A pleated cover has to follow a carriage along its track, and this piece joins the two. Heights are from the carriage's top face.

- Carriage: 140 wide, with three M4 threads 45 apart, 8 in from its end.
- Bellows frame: a U open at the bottom, 148 wide, 36 high, limbs 16 wide, held by stuck-on hook-and-loop tape.
- It passes over fixed parts: guides out to 56.5 either side of the middle, with tops at −25; a rack with its top at −21; an end stop with its top at −17; and the track's own top at −37.
- Load: the pull of the cloth, at up to 1 m/s.
- 240 a year, in sparks and dust.

The fixed parts leave little room, so the piece is a thin frame that straddles them. It is 5052 sheet, 2 mm thick, laser-cut and bent once.

A 14 mm lip lies on the carriage and takes the three screws. The frame hangs from it 2 mm off the carriage's end, which makes room for the bend's 2 mm inside radius.

Its window is 116 mm wide and reaches up to −16. That clears the guides by 1.5 mm on each side and the end stop by 1 mm. The legs end at −36, 1 mm above the track. They are 12 mm wide, enough to tape a 16 mm limb to.

The model, in CadQuery:

```python
"""Bellows flange. A lip on the carriage and a frame that straddles guides, rack and stop."""

import cadquery as cq

TRACK_W = 140
CARRIAGE_H = 36
FLANGE_T, FLANGE_LIP, FLANGE_SCREW, FLANGE_PITCH = 2, 14, 8, 45
BELLOWS_W = 148
FOLD = 16
CLEARANCE = {3: 3.4, 4: 4.5, 5: 5.5, 6: 6.6, 12: 14}

t = FLANGE_T

# A sheet's section; the inside radius is one thickness
part = (
    cq.Workplane("XZ")
    .moveTo(-FLANGE_LIP, 0)
    .lineTo(0, 0)
    .tangentArcPoint((t, -t), relative=False)
    .lineTo(t, -CARRIAGE_H)
    .lineTo(2 * t, -CARRIAGE_H)
    .lineTo(2 * t, -t)
    .tangentArcPoint((0, t), relative=False)
    .lineTo(-FLANGE_LIP, t)
    .close()
    .extrude(TRACK_W / 2, both=True)
)

opening = cq.Workplane("XY", origin=(t, 0, -CARRIAGE_H)).box(
    t, BELLOWS_W - 2 * FOLD, CARRIAGE_H - FOLD, centered=(False, True, False)
)
part = part.cut(opening)

screws = (
    cq.Workplane("XY", origin=(-FLANGE_SCREW, 0, 0))
    .rarray(1, FLANGE_PITCH, 1, 3)
    .circle(CLEARANCE[4] / 2)
    .extrude(FLANGE_T)
)

result = part.cut(screws)
```
